The cabinet under a board programming station needs its back closed, so that nobody reaches the computer and the mains wiring, and it must come off for service. The frame's opening is 726 mm wide and 592 mm high. Measured from its centre, four clip blocks with M5 nuts stand at x = ±349.5, y = ±240. An earthing clip sits on the post at x = 363, y = 0; its wire is 160 mm long and ends in an M5 ring, held on a screw by toothed nuts. The panel bears its own weight and an occasional knock, indoors. Cells are built to order, one panel each, so the number is uncertain: 3,000 a year at the very most.

A flat sheet is enough, since the frame gives the stiffness. I laser cut it from 2 mm aluminium 5052-H32: no tooling, so a single panel can be ordered at a fair price. It weighs about 2.3 kg, which one person can hold while starting the screws.

The outline is 722 x 588 mm. That leaves 2 mm all round in the opening for a frame slightly out of square. Corners are rounded to 3 mm.

Four 5.5 mm holes match the clip blocks and give each M5 screw 0.25 mm of play a side. A fifth 5.5 mm hole at x = 253, y = 0 takes the earth screw. It is 110 mm from the post, so the 160 mm wire reaches it with slack. Powder coating protects the sheet, and the toothed nut cuts through it to make contact.

The part in FreeCAD (millimetres):

```python
"""Station rear panel."""

import FreeCAD as App
import Part
from FreeCAD import Vector

CLEAR = {2: 2.4, 2.5: 2.7, 3: 3.4, 4: 4.5, 5: 5.5, 6: 6.6, 8: 9}
P = 40
CART_W = 565
CART_D = 480
DECK_Z = 880
LOW_RAIL_Z = 228
TOP_RAIL_Z = DECK_Z - P / 2
STATION_X = (-346, 420)
STATION_Y = (285, 1075)
GUARD_RAIL_Z = 1600
STATION_W, STATION_D = STATION_X[1] - STATION_X[0] - P, STATION_Y[1] - STATION_Y[0] - P  # between the posts
BLOCK_SCREW = 13.5
PANEL_GAP = 2
EARTH_INSET = 110


def rods(points, d, start, end):
    return [Part.makeCylinder(d / 2, abs(end - start), Vector(x, y, min(start, end))) for x, y in points]


def sheet(w, h, t, *drilled):
    """A rectangle with round corners; drilled: pairs of points and a diameter."""
    piece = Part.makeBox(w, h, t, Vector(-w / 2, -h / 2, 0))
    piece = piece.makeFillet(3, [e for e in piece.Edges if e.BoundBox.ZLength > t / 2])
    for points, d in drilled:
        piece = piece.cut(rods(points, d, 0, t))
    return piece


LOW_OPENING, HIGH_OPENING = TOP_RAIL_Z - LOW_RAIL_Z - P, GUARD_RAIL_Z - TOP_RAIL_Z - P
PANELS = {
    "Cart panel": (CART_W - 2 * P, LOW_OPENING, 2, (-240, 0, 240), (-180, 0, 180), (-180, 0, 180)),
    "Cart side panel": (CART_D - 2 * P, LOW_OPENING, 2, (-200, 200), (), ()),
    "Station front panel": (STATION_W, LOW_OPENING, 2, (-240, 0, 240), (), ()),
    "Station rear panel": (STATION_W, LOW_OPENING, 2, (-240, 240), (), ()),
    "Station side panel": (STATION_D, LOW_OPENING, 2, (-240, 240), (), ()),
    "Side guard": (STATION_D, HIGH_OPENING, 5, (-140, 140, 305), (-300, 100), (-200, 200)),
    "Rear guard": (STATION_W, HIGH_OPENING, 1.5, (-140, 140, 305), (-305, 305), ()),
}


def block_spots(name):
    """Where each block stands on the frame, and the way it points into the opening."""
    w, h, _, sides, top, bottom = PANELS[name]
    ends = (1,) if name == "Side guard" else (-1, 1)
    return [((i * w / 2, v), (-i, 0)) for i in ends for v in sides] + [((u, h / 2), (0, -1)) for u in top] + [((u, -h / 2), (0, 1)) for u in bottom]


def panel_screws(name):
    return [(u + BLOCK_SCREW * du, v + BLOCK_SCREW * dv) for (u, v), (du, dv) in block_spots(name)]


def panel(name, *drilled):
    w, h, t = PANELS[name][:3]
    return sheet(w - 2 * PANEL_GAP, h - 2 * PANEL_GAP, t, (panel_screws(name), CLEAR[5]), *drilled)


def earth_spot(name):
    return PANELS[name][0] / 2 - EARTH_INSET, 0


result = panel("Station rear panel", ([earth_spot("Station rear panel")], CLEAR[5]))
Part.show(result)
```
